- Joins a folding rotor arm, two frame beams and a landing leg on a drone's right side. The front place is the rear one turned over about the cross axis.
- Datum: hinge axis, mid-height. "Out" means toward the aircraft's near end.
- Hinge: 12 mm pin, 94 long, in 14 mm bushes at 33 to 47 above and below. The arm fills 65.8 between them and opens 37.5° from crosswise.
- Side beam: 30 x 65 x 4 box, outer face 43 inboard, starts 55 from the axis, climbs 19° toward midships at the rear.
- Crossbeam: 25 x 65 x 4 box, starts 98 inboard, centre 7 toward midships, rolled 6°.
- Latch: 8 mm pin, 25.2 inboard, 52.5 out, holding a 6 mm link.
- Arm's stop pad presses beside it: allow 1.5 kN.
- Leg flange 39.5 below: four M4, 48 x 14; centre 68 inboard, 16 out (front) or 70, 14 (rear). The long side is turned from crosswise: 24°, outboard end toward midships (front), or 56°, outboard end out (rear).
- Transfer cable, 12 mm: runs from the crossbeam's out side through the part into the side beam, in a grommet for an 18 mm hole in a 4.5 mm wall.
- Arm moment 460 N m.
- 4,000 a year.

Five neighbours meet here at odd angles. At 4,000 a year I die-cast the part in A380 and machine only what must fit. Since the front place is the rear one turned over, a single casting serves both; it carries both leg patterns, eight M4 threads in all.

The arm's moment reaches the fork as 460 / 0.080 = 5.75 kN on each eye. Over a 14 x 14 mm seat that is 29 MPa. The eyes are 29 mm across, with ribs that spread the load into the plates. I mill the gap to 66 mm and face the eyes to 94 mm, the pin's length, so that its screw tightens on the pin and does not pinch the hinge.

Spigots enter the beams with 0.15 mm for epoxy, 40 mm deep in the side beam and 72 mm in the crossbeam. Only the flanks of the crossbeam's spigot taper, for the die: their gap grows from 0.15 mm at the beam's mouth to 0.9 mm at the tip. The M6 screws in the crossbeam stand far in, where most of the moment has already passed over. A slotted lug holds the latch pin, and its face is the arm's stop.

The model, in CadQuery:

```python
"""Corner right."""

import math
import cadquery as cq

X, Y, Z = cq.Vector(1, 0, 0), cq.Vector(0, 1, 0), cq.Vector(0, 0, 1)
SIDES = (1, -1)
DRAFT = 1.5
SHUT_OFF = 4  # the lean of an edge along which a mould's halves shut on each other
FRAME_Z, FRAME_SLOPE = 556, 13
BEAM_X, BEAM_W, BEAM_H, BEAM_WALL = 195, 30, 65, 4
CROSS_W, CROSS_HALF, CROSS_BACK = 25, 155, 7
NECK, SPIGOT, SPIGOT_PLAY, SPIGOT_FLANGE, SPIGOT_BOLTS = 55, 40, 0.15, 7.4, (11, 30)  # the play is the epoxy's bond line
CROSS_SPIGOT, CROSS_SPIGOT_BOLTS = 72, (42, 62)  # the screws stand where the spigot has passed most of its moment to the beam
PIN_X, PIN_Y, PIN_LEAN = 253, 300, 6
PIN_RISE = PIN_Y * math.tan(math.radians(FRAME_SLOPE))
PIN_L = 94
BUSH_D = 14
BUSH_L = 14
BUSH_CORE = 12.8
HEADING = 37.5
FORK_H = 79
FORK_GAP = 66
FORK_R = 18
FORK_MILLED = 22
FORK_FACED = 15
FORK_EYE = 29
FORK_DRAFT = 0.8
LUG_Y = 65
FORK_FLAT = -34
LATCH_S = 12
LATCH_N = 57
STOP_S = 14.4
STOP_PAD_T = 2
STOP_SQUEEZE = 0.1
LATCH_PIN_D = 8
LONG_PIN = 23
FACING = 0.5
LEG_SPLAY = 10.5
LEG_RAKE = (-19, 21)
KNEE_WAY = (3, 4)
FLANGE_SHIFT = (23, -5)
BEAM_HALF = math.hypot(PIN_Y, PIN_RISE) - NECK
CORNER_X = BEAM_X + BEAM_W / 2 - PIN_X
CORNER_END = CROSS_HALF - PIN_X


def pos(x, y, z):
    return cq.Location(cq.Vector(x, y, z))


def turn(axis, angle):
    return cq.Location(cq.Vector(0, 0, 0), axis, angle)


def spot(at, x=0, y=0, z=0):
    return cq.Vector(*(at * pos(x, y, z)).toTuple()[0])


def way(at, direction=Z):
    return spot(at, *direction.toTuple()) - spot(at)


def anticlockwise(points):
    return points[::1 if sum(a[0] * b[1] - a[1] * b[0] for a, b in zip(points, points[1:] + points[:1])) > 0 else -1]


def level(plane, offset):
    return cq.Workplane(plane).workplane(offset=offset).plane


def outline(points, plane):
    """A face through (u, v) or (u, v, corner radius)."""
    corners = [cq.Vector(*p[:2]) for p in anticlockwise(points)]
    face = cq.Face.makeFromWires(cq.Wire.makePolygon(corners, close=True))
    for p in points:
        if len(p) > 2 and p[2]:
            corner = cq.Vector(*p[:2])
            nearest = min(face.Vertices(), key=lambda v: (v.Center() - corner).Length)
            face = face.fillet2D(p[2], [nearest])
    return face.moved(cq.Location(plane))


def oblong(u0, u1, v0, v1):
    return [(u0, v0), (u1, v0), (u1, v1), (u0, v1)]


def twin(points):
    """A half outline and its mirror image about the first axis."""
    return points + [(p[0], -p[1], *p[2:]) for p in points[::-1]]


def inset(points, by):
    """An anticlockwise outline, moved in."""
    moved = []
    for a, b, c in zip(points[-1:] + points, points, points[1:] + points[:1]):
        m, n = (Z.cross(cq.Vector(*q[:2]) - cq.Vector(*p[:2])).normalized() for p, q in ((a, b), (b, c)))
        moved.append((cq.Vector(*b[:2]) + (m + n) * (by / (1 + m.dot(n)))).toTuple()[:2])
    return moved


def prism(points, low, high, plane="XY"):
    base = level(plane, low)
    return cq.Solid.extrudeLinear(outline(points, base), base.zDir * (high - low))


def drafted(points, *heights, plane="YZ", start=CORNER_X, r=0, draft=DRAFT):
    """An outline drawn out of its plane to one height or to two, narrowing by the draft."""
    points, wires = anticlockwise(points), []
    turns = [
        (cq.Vector(*b[:2]) - cq.Vector(*a[:2])).cross(cq.Vector(*c[:2]) - cq.Vector(*b[:2])).z
        for a, b, c in zip(points[-1:] + points, points, points[1:] + points[:1])
    ]
    for h in sorted((0, *heights)):
        by = abs(h) * math.tan(math.radians(draft))
        radii = [max(r - by * math.copysign(1, t), 0.2) if r else 0 for t in turns]
        section = [(*p, c) for p, c in zip(inset(points, by), radii)]
        wires.append(outline(section, level(plane, start + h)).outerWire())
    return cq.Solid.makeLoft(wires, True)


def drilled(at, along, d, depth):
    """What drills, taps and reamers take away."""
    return cq.Solid.makeCylinder(d / 2, depth + 1, at - along, along)


def leg_way(splay, rake):
    return way(turn(X, rake) * turn(Y, -splay), -Z)


FRAME = pos(0, 0, FRAME_Z) * turn(X, -FRAME_SLOPE)
BEAM = FRAME * pos(BEAM_X, 0, 0)
HINGES = [pos(PIN_X, e * PIN_Y, FRAME_Z - e * PIN_RISE) * turn(X, PIN_LEAN) for e in (-1, 1)]
CORNERS = [HINGES[0] * turn(X, 180), HINGES[1]]  # front and rear
CROSS = pos(0, *spot(CORNERS[1], 0, -CROSS_BACK, 0).toTuple()[1:])
IN_BEAM = turn(X, -FRAME_SLOPE - PIN_LEAN)  # the side beam, as a corner sees it
IN_CROSS = pos(0, -CROSS_BACK, 0) * turn(X, -PIN_LEAN)

LEG_TOPS = [spot(CORNERS[0], -77, -5, FORK_H / 2), spot(CORNERS[1], -66, 11, -FORK_H / 2)]
TOP_WAYS = [leg_way(LEG_SPLAY, LEG_RAKE[0]), leg_way(*KNEE_WAY)]
PIN_WAY = way(HINGES[0])
MOUNT_TILTS = [math.degrees(w.getAngle(-PIN_WAY)) for w in TOP_WAYS]
MOUNTS = [cq.Location(cq.Plane(top, (-w).cross(PIN_WAY), -w)) for top, w in zip(LEG_TOPS, TOP_WAYS)]
FLANGES = [turn(X, tilt) * pos(0, -shift, 0) for tilt, shift in zip(MOUNT_TILTS, FLANGE_SHIFT)]
FLANGE_BOLTS = [(s * 24, y) for s in SIDES for y in (-7, 7)]
BEAM_BOLTS = [(0, BEAM_HALF - y, s) for y in SPIGOT_BOLTS for s in SIDES]
CROSS_BOLTS = [(CROSS_HALF - x, 0, s) for x in CROSS_SPIGOT_BOLTS for s in SIDES]
SPIGOT_H = BEAM_H / 2 - BEAM_WALL - SPIGOT_PLAY
SPIGOT_X = CORNER_X - BEAM_WALL - SPIGOT_PLAY
OPEN_ARM = turn(Z, HEADING)
CAST_GAP = FORK_GAP / 2 - 1.2
CHANNEL_LEAN = IN_CROSS * turn(Z, SHUT_OFF)
CHANNEL_SIDE = cq.Plane(spot(IN_CROSS, CORNER_END, CROSS_W / 2 - 1), way(CHANNEL_LEAN, X), way(CHANNEL_LEAN, Y))  # the die shuts along the channel's open side
WEB_HOLE, WEB_HOLE_D, WEB_T = spot(IN_CROSS, CORNER_X - 19, -8.7, 9), 18, 4.5  # for the transfer cable


def side_view(at, points):
    return [spot(at, 0, y, z).toTuple()[1:] for y, z in points]


def corner_holes():
    holes = [
        drilled(WEB_HOLE, way(IN_CROSS, -Y), WEB_HOLE_D, WEB_T + 1.6),
        drilled(cq.Vector(0, 0, PIN_L / 2), -Z, BUSH_D, PIN_L + 2),
        drilled(spot(OPEN_ARM, LATCH_S, LATCH_N, LONG_PIN / 2 + 1), -Z, LATCH_PIN_D, LONG_PIN + 3),
    ]
    for corner, mount, flange in zip(CORNERS, MOUNTS, FLANGES):
        at = corner ** -1 * mount * flange
        holes += [drilled(spot(at, x, y), way(at), 4, 10.5) for x, y in FLANGE_BOLTS]
    for beam, bolts in ((BEAM, BEAM_BOLTS), (CROSS, CROSS_BOLTS)):
        own = CORNERS[1] ** -1 * beam
        holes += [drilled(spot(own, x, y, s * SPIGOT_H), way(own, Z * -s), 6, 16) for x, y, s in bolts]
    return holes


def corner_pocket():
    """The outer die reaches in between the plates and thins the crossbeam's channel to a web."""
    lean = CAST_GAP * math.tan(math.radians(PIN_LEAN))
    return drafted([(-16 - lean, -CAST_GAP), (16, -CAST_GAP), (16, CAST_GAP), (lean - 16, CAST_GAP)], CORNER_END + 4 - CORNER_X, draft=0.6)


def fork_cores():
    """The die's pins that core the seats of the hinge bushes from above and below; they flare in the stock that is faced off."""
    r, face, tip = BUSH_CORE / 2, PIN_L / 2, PIN_L / 2 - BUSH_L - 2
    return (
        cq.Workplane("XZ")
        .polyline([(0, tip), (r - 0.3, tip), (r + 0.2, face + 0.1), (r + 1.2, face + 2), (0, face + 2)])
        .close()
        .revolve(360, (0, 0, 0), (0, 1, 0))
        .mirror("XY", union=True)
    )


def fork_eye():
    """The boss round the hinge pin on a fork plate, and the ribs that spread its load."""
    base, high = FORK_H / 2 - 1, (PIN_L - FORK_H) / 2 + 1 + FACING
    slope = cq.Plane((FORK_R + 2, 0, PIN_L / 2 + FACING), (0, 1, 0), (0.7, 0, 1))
    rib = cq.Workplane(obj=drafted(oblong(10, 31, -2, 2), high - FACING - 0.5, plane="XY", start=base, draft=3)).cut(
        cq.Workplane(slope).rect(100, 100).extrude(50)
    )
    eye = cq.Workplane(
        obj=cq.Solid.makeCone(FORK_EYE / 2, FORK_EYE / 2 - high * math.tan(math.radians(3)), high, cq.Vector(0, 0, base), Z)
    )
    for a in (112, 205):
        eye = eye.union(rib.rotate((0, 0, 0), (0, 0, 1), a))
    return eye


def corner_casting():
    """The rear left corner; turned over, it is the front left one. The die parts at the side beam's outer face."""
    slope, top = math.tan(math.radians(FORK_DRAFT)), FORK_H / 2

    def from_above(points):
        return [(*spot(OPEN_ARM, s, n).toTuple()[:2], r) for s, n, r in points]

    def stop(n):
        return STOP_S - STOP_PAD_T + STOP_SQUEEZE + n * math.tan(math.radians(1))

    # fork plates, their gussets, the post between them and the latch lug, whose face is the arm's stop
    plates = prism(
        [
            (CORNER_END, -19, 2),
            (CORNER_X, FORK_FLAT),
            (CORNER_X + 1, -23.5, 8),
            (-FORK_MILLED, -22.5, 20),
            (FORK_R + 2, -20, FORK_R),
            (FORK_R - 1, 13, FORK_R),
            (-14, 38, 5),
            (CORNER_X, 46),
            (CORNER_END, 42, 8),
        ],
        -top,
        top,
    )
    gap = prism(twin([(CORNER_X - 80, CAST_GAP + 80 * slope), (CORNER_X, CAST_GAP), (CORNER_X + 80, CAST_GAP + 80 * slope)]), -60, 60, "XZ")
    body = cq.Workplane(obj=plates).cut(gap).union(fork_eye().mirror("XY", union=True)).cut(fork_cores())
    gusset = prism([(CORNER_X - 1, CAST_GAP + 1), (-FORK_MILLED, CAST_GAP + 1), (CORNER_X - 1, CAST_GAP - 16)], 0, 40, "XZ")
    gussets = (
        cq.Workplane(obj=gusset)
        .intersect(cq.Workplane(obj=plates))
        .intersect(cq.Workplane(obj=drafted(oblong(-30, -21.3, 0, top), 25, -2)))
        .mirror("XY", union=True)
    )
    body = body.union(gussets).union(drafted(oblong(34, 40, -top + 3, top - 3), 19, -8))
    lug = [
        (CORNER_X - 4, 36),
        (-25, 36),
        *from_above([(stop(39), 39, 0), (stop(47), 47, 0), (21, 50, 3), (21, 64, 7)]),
        (CORNER_X, LUG_Y),
        (CORNER_X - 4, LUG_Y - 0.2),
    ]
    body = body.union(cq.Workplane(obj=prism(lug, -20, 20)).intersect(drafted(oblong(0, 90, -12, 12), 50, -10)))
    body = body.cut(drafted(oblong(20, 90, -4.6, 4.6), CORNER_X + 3, start=0, draft=1))

    # channel and spigot for the crossbeam
    channel = drafted(oblong(-CROSS_W / 2, CROSS_W, -BEAM_H / 2 - 3, BEAM_H / 2 + 3), CORNER_END - CORNER_X, draft=1)
    body = body.union(cq.Workplane(obj=channel.moved(IN_CROSS)).cut(cq.Workplane(CHANNEL_SIDE).rect(400, 400).extrude(100)))
    half, hollow = CROSS_W / 2 - BEAM_WALL - SPIGOT_PLAY, SPIGOT_H - SPIGOT_FLANGE + 0.5
    inner = CORNER_X - BEAM_W + BEAM_WALL + SPIGOT_PLAY
    spigot = prism(twin([(CORNER_END - CROSS_SPIGOT, half - 0.75), (CORNER_END, half)]), -SPIGOT_H, SPIGOT_H)
    trough = drafted(oblong(3.6 - half, 16, -hollow, hollow), CROSS_SPIGOT + 4, start=CORNER_END - CROSS_SPIGOT, r=1, draft=0.6)
    body = body.union(spigot.moved(IN_CROSS)).cut(trough.moved(IN_CROSS)).cut(corner_pocket())

    # neck and spigot for the side beam, hollow for the transfer cable
    neck = [
        (FORK_FLAT, top),
        *side_view(IN_BEAM, [(-NECK, BEAM_H / 2), (-NECK, -SPIGOT_H)]),
        (FORK_FLAT, -top),
        (-21.5, -top),
        (-13.5, top),
    ]
    body = body.union(prism(neck, CORNER_X - BEAM_W, CORNER_X, "YZ"))
    spigot = prism([(SPIGOT_X, 1 - NECK), (SPIGOT_X, -NECK - SPIGOT), (inner, 1 - NECK - SPIGOT), (inner, 1 - NECK)], -SPIGOT_H, SPIGOT_H)
    body = body.union(spigot.moved(IN_BEAM))
    room = [
        (-16.7, 31.5),
        (-36, 31.5),
        *side_view(IN_BEAM, [(-NECK, hollow), (-110, hollow), (-110, -hollow), (-NECK - 4, -hollow), (6 - NECK, -hollow - 5)]),
        (-31, -31.5),
        (-23.3, -31.5),
    ]
    body = body.cut(drafted(room, BEAM_W - 6, start=CORNER_X - BEAM_W - 1, r=1, draft=1))
    return body.cut(drafted(inset([*room[:2], *room[-2:]], 0.6), 4.2, start=CORNER_X - 8, r=1, draft=2))


def make_corner_left():
    milled = cq.Workplane("XY", origin=(-FORK_MILLED, -40, 19)).box(30 + FORK_MILLED, 100, FORK_GAP / 2 - 19, centered=False)
    # the fork is faced to the hinge pin's length, so that the pin's screw tightens on the pin and not on the hinge
    faced = cq.Workplane("XY", origin=(-FORK_FACED, -40, PIN_L / 2)).box(30 + FORK_FACED, 100, FORK_H - PIN_L / 2, centered=False)
    body = corner_casting().cut(milled.mirror("XY", union=True)).cut(faced.mirror("XY", union=True))
    for hole in corner_holes():
        body = body.cut(hole)
    return body


result = make_corner_left().mirror("YZ")
```
